Top cover of a crash-prone FPV drone, 3,000 a year. In mm from the frame's centre and underside, nose toward -y:
- It stands on rubber feet at z = 12.4, 18.03 out on the x and y axes. M1.4 screws come up through them, to z = 15.7 at the sides and 14.9 front and rear.
- A lithium cell lies 1 below the rear screw's head. A blow on the cover must not push that screw down.
- A soft camera mount pivots on M1.4 screws along x at y = 3.1, z = 23.1, between faces at x = ±8.7. Its tooth, 1.6 wide and reaching 12.8 above the pivot, needs stops at 5 and 20 degrees of upward tilt.
- The lens is 16.9 across and reaches 11.9 ahead of the pivot.
- An antenna with a 2.3 stem leans back 30 degrees behind the camera. A thin receiver wire needs its own guide.
- Propeller tips pass 19 from the centre on the diagonals.

A hollow hood with two leaning tubes would need a mould with several slides. Nylon powder printing makes it in one piece without supports, and PA12 is tough enough for crashes. The 1.1 mm screw holes and the receiver wire's guide, 1.2 mm wide and about 10 mm long, print tight and hold powder, so they are drilled to size afterwards.

The deck is a 29.5 mm square turned 45 degrees, so its sides stay 4.2 mm from the propellers. The hood's 1.5 mm walls form the cheeks, and a pocket under its fin stops the tooth.

The front and side screws form threads in 1.1 mm holes. The rear one passes through a 1.8 mm hole to a loose nut in an open hexagonal pocket. The nut holds the canopy down, but the canopy can sink past it without pushing the screw.

The antenna's socket is reamed to 2.2 mm, so the stem presses in, and a slit lets out its lead. At 5 degrees of tilt the lens clears the chin by only about 0.1 mm, and at any tilt the sides by 0.25 mm, so some hoods may need dressing there.

The part in build123d (millimetres):

```python
"""Canopy."""

import functools
import math
from build123d import *

STACK_PITCH = 25.5  # standard 25.5 x 25.5 board pattern, one corner forward
STACK_R = STACK_PITCH / math.sqrt(2)
SCREW_CLEAR = 1.5
SCREW_PILOT = 1.1
HEAD_D = 2.6
NUT_FLATS, NUT_T = 3, 1.2  # M1.4 nut to DIN 934, on the rear stack screw
BOARD_T = 0.8
DAMPER_FOOT = 2.7
DAMPER_CAP = 1.7
DAMPER_H = DAMPER_FOOT + BOARD_T + DAMPER_CAP
PLATE_T = 2
BOSS_Z = PLATE_T + 2 * DAMPER_H
DECK_Z, DECK_TOP, DECK_W, BOSS_D = 14.2, 16, 29.5, 4
NUT_BOSS_D, NUT_FLOOR, NUT_PLAY, NUT_TRAVEL, SLIDE_HOLE = 5.4, 1, 0.2, 3.6, 1.8  # the rear foot slides on its screw, so that a knock on the hood can't drive the screw into the cell
NUT_Z = BOSS_Z + NUT_FLOOR
HOOD_FRONT, HOOD_LEAN, HOOD_BACK = (-7.5, 25.9), 10, 6.5
HOOD_R, HOOD_WALL, HOOD_RISE, HOOD_EDGE, HOOD_FOOT_R = 10.2, 1.5, 1.7, 0.9, 1.2
HOOD_IN = HOOD_R - HOOD_WALL
LIP_W, LIP_ROOT = 1.2, 1
BROW = ((4, -0.2, 1.3), (14, 0.7, 1.3), (26, 1.4, 1.3), (42, 1.7, 1.3), (64, 1.7, 1.3), (90, 1.7, 1.3))  # angle, height, width at the root
CHIN = ((4, -0.2, 1.4), (14, 0.7, 1.5), (26, 1.4, 2), (42, 1.9, 3), (64, 2.2, 3.6), (90, 2.2, 3.6))
BEAD = ((2, 0.45), (14, 0.8), (28, 1), (46, 1.05), (68, 1.05), (90, 1.05))  # angle, radius of the roll behind the brow
BEAD_INSET = 0.7
FIN_W, FIN_FOOT, FIN_TOP = 4.6, -1.8, 39
RIBS = ((9, -1.3, 1.3, 7), (0, -3.2, -0.8, 6.5), (0, -9.7, -4.6, 11))  # angle on the arch, bottom, top, length
RIB_START, RIB_H = 2.2, 0.45
RAIL_BAR = 2.2
VENT_X, VENT_Y, VENT_ARCH = (11.7, 14.9), 4.2, 0.7
BRIDGE_Y, BRIDGE_W, BRIDGE_H, BRIDGE_L = 2, 6.6, 1.5, 9
RAIL_BLEND, BOSS_BLEND, HOLE_MOUTH_D = 1.5, 0.7, 1.9
NOSE_POCKET_Y, NOSE_POCKET_W, NOSE_POCKET_DEPTH = -13.7, 10.2, 0.7
ANTENNA_TIP = (24.3, 42.2)
ANTENNA_LEAN = 30
ANTENNA_L = 17
MAST_D, MAST_L, MAST_BORE, MAST_SLIT, PYLON_T, PYLON_FOOT = 4, 4.5, 2.2, 1, 3.6, 6.6
AERIAL_TOP, AERIAL_LEAN, AERIAL_TUBE_D, AERIAL_TUBE_L, AERIAL_BORE = (-2.6, 24.5, 23.2), 28, 3, 9.2, 1.2
PIVOT_Y, PIVOT_Z, PIVOT_SEAT = 3.1, 23.1, 9.9
TILT_RANGE = (5, 20)
STOP_T = 1.6
STOP_BACK = 2.3
STOP_FRONT = 4.6
STOP_TIP = 12.8
STOP_PLAY = 0.4
FOOTED = (Align.CENTER, Align.CENTER, Align.MIN)
HUNG = (Align.CENTER, Align.CENTER, Align.MAX)
sin, cos, tan = (lambda a, f=f: f(math.radians(a)) for f in (math.sin, math.cos, math.tan))
HOOD = Plane((0, *HOOD_FRONT), x_dir=(1, 0, 0), z_dir=(0, -cos(HOOD_LEAN), sin(HOOD_LEAN)))
MAST = Plane((0, *ANTENNA_TIP), x_dir=(1, 0, 0), z_dir=(0, sin(ANTENNA_LEAN), cos(ANTENNA_LEAN))).offset(-ANTENNA_L)
AERIAL = Plane(AERIAL_TOP, x_dir=(1, 0, 0), z_dir=(0, sin(AERIAL_LEAN), cos(AERIAL_LEAN)))


def hood_shell():
    """The arched hood with its fin, blended into an oversize deck; still solid."""
    with BuildPart() as hood:
        with BuildSketch(HOOD):
            with Locations((0, HOOD_RISE)):
                Circle(HOOD_R)
                Rectangle(2 * HOOD_R, 2 * HOOD_R, align=(Align.CENTER, Align.MAX))
        extrude(amount=-2 * HOOD_R)
        fillet([e for e in hood.faces().sort_by(Axis(HOOD.origin, HOOD.z_dir))[-1].edges() if e.center().Z > DECK_Z], HOOD_EDGE)
        with BuildPart(mode=Mode.PRIVATE) as fin:
            with BuildSketch(Plane.YZ):
                with BuildLine():
                    ThreePointArc((FIN_FOOT - 2, FIN_TOP - 3.3), (FIN_FOOT + 3, FIN_TOP - 0.9), (HOOD_BACK + 1, FIN_TOP - 0.1))
                    Polyline((HOOD_BACK + 1, FIN_TOP - 0.1), (HOOD_BACK + 1, FIN_TOP - 7), (FIN_FOOT - 2, FIN_TOP - 7), (FIN_FOOT - 2, FIN_TOP - 3.3))
                make_face()
            extrude(amount=FIN_W / 2, both=True)
            fillet(fin.edges().filter_by(GeomType.CIRCLE), 1.1)
        add(fin.part)
        split(bisect_by=Plane.XZ.offset(-HOOD_BACK))
        roof = hood.faces().filter_by(GeomType.CYLINDER).sort_by(SortBy.AREA)[-1]
        fillet([e for e in roof.edges() if abs(e.center().X) < FIN_W and FIN_FOOT - 2 < e.center().Y < HOOD_BACK - 0.1], 0.9)
        fillet([e for e in hood.faces().sort_by(Axis.Y)[-1].edges() if e.center().Z > DECK_Z], 0.45)
        split(bisect_by=Plane.XY.offset(DECK_Z + 0.5))
        with BuildSketch(Plane.XY.offset(DECK_Z)):
            Rectangle(2 * DECK_W, 2 * DECK_W)
        extrude(amount=DECK_TOP - DECK_Z)
        fillet(hood.edges(Select.NEW), HOOD_FOOT_R)
    return hood.part


def arch_plane(side, angle):
    """A section plane through the upper (1) or lower (-1) arch of the hood's opening: x outward, y forward."""
    out = (HOOD.x_dir * cos(angle) + HOOD.y_dir * sin(angle)) * side
    return Plane(HOOD.from_local_coords((0, side * HOOD_RISE, 0)), x_dir=out, z_dir=out.cross(HOOD.z_dir))


def lens_lip(side, rows):
    """The raised rim above (1) or below (-1) the lens; its ends run out into the hood's face."""
    with BuildPart() as lip:
        for angle, height, width in (*rows, *[(180 - a, h, w) for a, h, w in rows[-2::-1]]):
            with BuildSketch(arch_plane(side, angle)):
                inner = HOOD_IN - 0.2
                Polygon((inner, -LIP_ROOT), (inner + width, -LIP_ROOT), (inner + LIP_W, height), (inner, height), align=None)
                fillet(vertices().group_by(Axis.Y)[-1], LIP_W * 0.4)
        loft()
    return lip.part


def hood_bead():
    with BuildPart() as bead:
        for angle, radius in (*BEAD, *[(180 - a, r) for a, r in BEAD[-2::-1]]):
            with BuildSketch(arch_plane(1, angle)):
                with Locations((HOOD_R - BEAD_INSET, -BEAD_INSET)):
                    Circle(radius)
        loft()
    return bead.part


def cheek_trim():
    """Gills of the left cheek, and the bridge over the rear end of the vent beside it."""
    with BuildPart() as trim:
        for angle, bottom, top, length in RIBS:
            with BuildPart() as rib:
                plane = arch_plane(1, angle).offset(-top)
                with BuildSketch(plane):
                    Polygon((HOOD_R - 1, 1 - RIB_START), (HOOD_R + RIB_H, -RIB_START - 0.9), (HOOD_R - 0.15, -RIB_START - length), (HOOD_R - 1, -RIB_START - length), align=None)
                    fillet(vertices().sort_by(Axis.X)[-1], 0.8)
                extrude(amount=top - bottom, dir=plane.z_dir)
                middles = [(e, plane.to_local_coords(e.center())) for e in rib.edges() if abs((e % 0.5).dot(plane.z_dir)) < 0.1]
                fillet([e for e, middle in middles if middle.X > HOOD_R - 0.4 and middle.Y > 2 - RIB_START - length], 0.3)
        with BuildPart() as bridge:
            with BuildSketch(Plane.XZ.offset(-BRIDGE_Y)):
                with Locations((sum(VENT_X) / 2, DECK_TOP - 0.6)):
                    Trapezoid(BRIDGE_W, BRIDGE_H + 0.6, 50, align=(Align.CENTER, Align.MIN))
                fillet(vertices().group_by(Axis.Y)[-1], 2)
            extrude(amount=-BRIDGE_L)
            fillet([e for e in bridge.faces().sort_by(Axis.Y)[0].edges() if e.center().Z > DECK_TOP - 0.5], 0.5)
            split(bisect_by=Plane(Vector(1, 1, 0).normalized() * (DECK_W / 2 - 0.4) + Vector(0, 0, DECK_TOP), z_dir=(-1, -1, -0.7)))
    return trim.part


def deck_bosses():
    """The four feet, blended into the deck's underside."""
    r = BOSS_D / 2 - 0.1
    with BuildPart() as boss:
        with BuildSketch(Plane.XZ):
            Polygon((0, BOSS_Z), (r, BOSS_Z), (r, DECK_Z), (r + 2 * BOSS_BLEND, DECK_Z), (r + 2 * BOSS_BLEND, DECK_Z + 0.3), (0, DECK_Z + 0.3), align=None)
            fillet(vertices().filter_by_position(Axis.X, r - 0.01, r + 0.01).sort_by(Axis.Y)[-1], BOSS_BLEND)
        revolve(axis=Axis.Z)
    with BuildPart() as bosses:
        with PolarLocations(STACK_R, 4):
            add(boss.part)
        with BuildSketch(Plane.XY.offset(BOSS_Z)):
            RectangleRounded(DECK_W - 0.1, DECK_W - 0.1, BOSS_D / 2 - 0.05, rotation=45)
        extrude(amount=DECK_TOP - BOSS_Z, mode=Mode.INTERSECT)
    return bosses.part


def tilted(up, ahead, tilt):
    """Where a point of the cradle lies (y, z) at that tilt."""
    return PIVOT_Y + up * sin(tilt) - ahead * cos(tilt), PIVOT_Z + up * cos(tilt) + ahead * sin(tilt)


@functools.cache
def make_canopy():
    inner, tail = (DECK_W / 2 - RAIL_BAR) * math.sqrt(2), STACK_R - 3.6
    shell, trim = hood_shell(), cheek_trim()
    with BuildPart() as canopy:
        add(shell)
        with BuildSketch(Plane.XY.offset(DECK_Z)):
            RectangleRounded(DECK_W, DECK_W, BOSS_D / 2, rotation=45)
        extrude(amount=FIN_TOP, mode=Mode.INTERSECT)
        sides = [f for f in canopy.faces() if f.bounding_box().min.Z < DECK_Z + 0.01 < f.bounding_box().max.Z]
        fillet([e for f in sides for e in f.edges() if e.bounding_box().min.Z > DECK_TOP - 0.01], 0.35)
        add(deck_bosses())
        add([trim, trim.mirror(Plane.YZ)])
        add([lens_lip(1, BROW), lens_lip(-1, CHIN)])
        add(hood_bead())
        with BuildSketch(Plane.XY.offset(DECK_Z)):  # the chin ends flush with the deck's underside
            Circle(tail)
        extrude(amount=-DECK_Z, mode=Mode.SUBTRACT)

        # The cheeks' rear edges sweep down into the rails
        with BuildSketch(Plane.YZ.offset(HOOD_IN - 0.1), Plane.YZ.offset(0.45 - HOOD_R)):
            with Locations((HOOD_BACK - 0.5, DECK_TOP - 0.2)):
                Rectangle(RAIL_BLEND + 0.4, RAIL_BLEND + 0.1, align=Align.MIN)
            with Locations((HOOD_BACK + RAIL_BLEND, DECK_TOP + RAIL_BLEND)):
                Circle(RAIL_BLEND, mode=Mode.SUBTRACT)
        extrude(amount=HOOD_WALL - 0.35)

        # Room for the camera, open below and behind
        with BuildSketch(HOOD.offset(2.6)):
            SlotCenterToCenter(2 * HOOD_RISE, 2 * HOOD_IN, rotation=90)
        extrude(amount=HOOD_FRONT[0] - HOOD_BACK - 5.6, mode=Mode.SUBTRACT)
        with BuildSketch(Plane.XY.offset(BOSS_Z)):
            Polygon((-HOOD_IN, HOOD_FRONT[0] + 0.5), (HOOD_IN, HOOD_FRONT[0] + 0.5), (HOOD_IN, inner - HOOD_IN), (inner - tail, tail), (tail - inner, tail), (-HOOD_IN, inner - HOOD_IN), align=None)
            fillet(vertices().group_by(Axis.Y)[1], RAIL_BLEND)
        extrude(amount=PIVOT_Z + 1 - BOSS_Z, mode=Mode.SUBTRACT)

        # Pocket under the fin, whose ends stop the cradle's tooth
        with BuildSketch(Plane.YZ):
            (low, high), tip = TILT_RANGE, STOP_TIP + STOP_PLAY
            Polygon(tilted(HOOD_IN, STOP_FRONT, low), tilted(HOOD_IN, STOP_BACK, high), tilted(tip, STOP_BACK, high), tilted(tip, STOP_FRONT, high), tilted(tip, STOP_FRONT, low), align=None)
        extrude(amount=STOP_T / 2 + STOP_PLAY, both=True, mode=Mode.SUBTRACT)

        # Vents that run on under the bridges, and the pocket in the nose
        with BuildSketch(Plane.XY.offset(BOSS_Z)) as vent:
            edge, arch = inner + 0.6, (VENT_X[1] - VENT_X[0]) / 2 + 0.1
            Polygon((VENT_X[0], VENT_X[0] - edge), (VENT_X[1], VENT_X[1] - edge), (VENT_X[1], VENT_Y - 1), (VENT_X[0], VENT_Y), align=None)
            fillet(vent.vertices(), 0.7)
            mirror(about=Plane.YZ)
        with BuildPart(mode=Mode.SUBTRACT):
            extrude(vent.sketch, amount=DECK_TOP + 1 - BOSS_Z)
            with BuildSketch(Plane.XZ.offset(-BRIDGE_Y + 0.2)):  # the arch under each bridge
                with Locations(*[(side * sum(VENT_X) / 2, DECK_TOP + VENT_ARCH - arch) for side in (1, -1)]):
                    Rectangle(3 * arch, 3 * arch, align=(Align.CENTER, Align.MIN))
                    Circle(arch, mode=Mode.SUBTRACT)
            extrude(amount=-BRIDGE_L, mode=Mode.SUBTRACT)
        with BuildSketch(Plane.XY.offset(DECK_TOP)) as pocket:
            half = NOSE_POCKET_W / 2
            Polygon((-half, NOSE_POCKET_Y), (0, NOSE_POCKET_Y - half), (half, NOSE_POCKET_Y), align=None)
            fillet(pocket.vertices(), 0.5)
            with Locations((0, -STACK_R)):
                Circle(1.1)
        extrude(amount=-NOSE_POCKET_DEPTH, mode=Mode.SUBTRACT)

        # Antenna mast, slit for the lead, and the tube for the receiver's wire
        with BuildSketch(Plane.YZ):
            foot, head = MAST.from_local_coords((0, 0.7, 0.1 - MAST_L)), MAST.from_local_coords((0, 0.7, -0.3))
            Polygon((tail + 0.1, DECK_TOP - 0.5), (STACK_R - 1, DECK_TOP - 0.5), (STACK_R - 1, head.Z - 0.4), (head.Y, head.Z), (foot.Y, foot.Z), align=None)
        extrude(amount=PYLON_T / 2, both=True)
        with BuildSketch(Plane.XZ.offset(-tail - 0.1)):
            Polygon((-PYLON_FOOT / 2, DECK_TOP - 0.5), (PYLON_FOOT / 2, DECK_TOP - 0.5), (PYLON_T / 2, foot.Z), (-PYLON_T / 2, foot.Z), align=None)
        extrude(amount=tail + 1.1 - STACK_R)
        with Locations(MAST):
            Cylinder(MAST_D / 2, MAST_L, align=HUNG)
            Cylinder(MAST_BORE / 2, MAST_L, align=HUNG, mode=Mode.SUBTRACT)
            Cone(MAST_BORE / 2, MAST_BORE / 2 + 0.3, 0.3, align=HUNG, mode=Mode.SUBTRACT)
            Box(MAST_SLIT, MAST_D / 2 + 0.2, MAST_L, align=(Align.CENTER, Align.MAX, Align.MAX), mode=Mode.SUBTRACT)
        with BuildSketch(Plane.XY.offset(DECK_Z + 0.1)):
            with Locations((AERIAL_TOP[0], STACK_R + 0.6)):
                SlotOverall(5.6, AERIAL_TUBE_D + 0.4, rotation=90)
        extrude(amount=DECK_TOP - DECK_Z - 0.2)
        with Locations((0, STACK_R, BOSS_Z)):  # the rear foot is wider, round its nut
            Cylinder(NUT_BOSS_D / 2, DECK_TOP - BOSS_Z, align=FOOTED)
        with Locations(AERIAL):
            Cylinder(AERIAL_TUBE_D / 2, AERIAL_TUBE_L, align=HUNG)
            Cylinder(AERIAL_BORE / 2, AERIAL_TUBE_L + 4, align=HUNG, mode=Mode.SUBTRACT)

        # The rear screw passes freely, and its nut rises in a pocket as the hood sinks on the dampers
        with Locations((0, STACK_R, BOSS_Z)):
            Cylinder(SLIDE_HOLE / 2, NUT_FLOOR, align=FOOTED, mode=Mode.SUBTRACT)
        with BuildSketch(Plane.XY.offset(NUT_Z)):
            with Locations((0, STACK_R)):
                RegularPolygon((NUT_FLATS + NUT_PLAY) / 2, 6, major_radius=False)
        extrude(amount=NUT_T + NUT_TRAVEL, mode=Mode.SUBTRACT)

        # Screw holes
        with BuildSketch(Plane.XY.offset(BOSS_Z)):
            with PolarLocations(STACK_R, 3, 180, 270):
                Circle(SCREW_PILOT / 2)
        extrude(amount=DECK_TOP - BOSS_Z, mode=Mode.SUBTRACT)
        with Locations((0, 0, BOSS_Z)), PolarLocations(STACK_R, 3, 180, 270):
            Cone(SCREW_CLEAR / 2, SCREW_PILOT / 2, 0.2, align=FOOTED, mode=Mode.SUBTRACT)
        with Locations((STACK_R, 0, DECK_TOP), (-STACK_R, 0, DECK_TOP), (0, -STACK_R, DECK_TOP - NOSE_POCKET_DEPTH)):
            Cone(SCREW_PILOT / 2, HOLE_MOUTH_D / 2, 0.4, align=HUNG, mode=Mode.SUBTRACT)
        with BuildSketch(Plane.YZ):
            with Locations((PIVOT_Y, PIVOT_Z)):
                Circle(SCREW_CLEAR / 2)
        extrude(amount=HOOD_R + 1, both=True, mode=Mode.SUBTRACT)
        with BuildSketch(Plane.YZ.offset(PIVOT_SEAT), Plane.YZ.offset(-PIVOT_SEAT - 1)):
            with Locations((PIVOT_Y, PIVOT_Z)):
                Circle(HEAD_D / 2 + 0.15)
        extrude(amount=1, mode=Mode.SUBTRACT)
    return canopy.part


result = make_canopy()
```
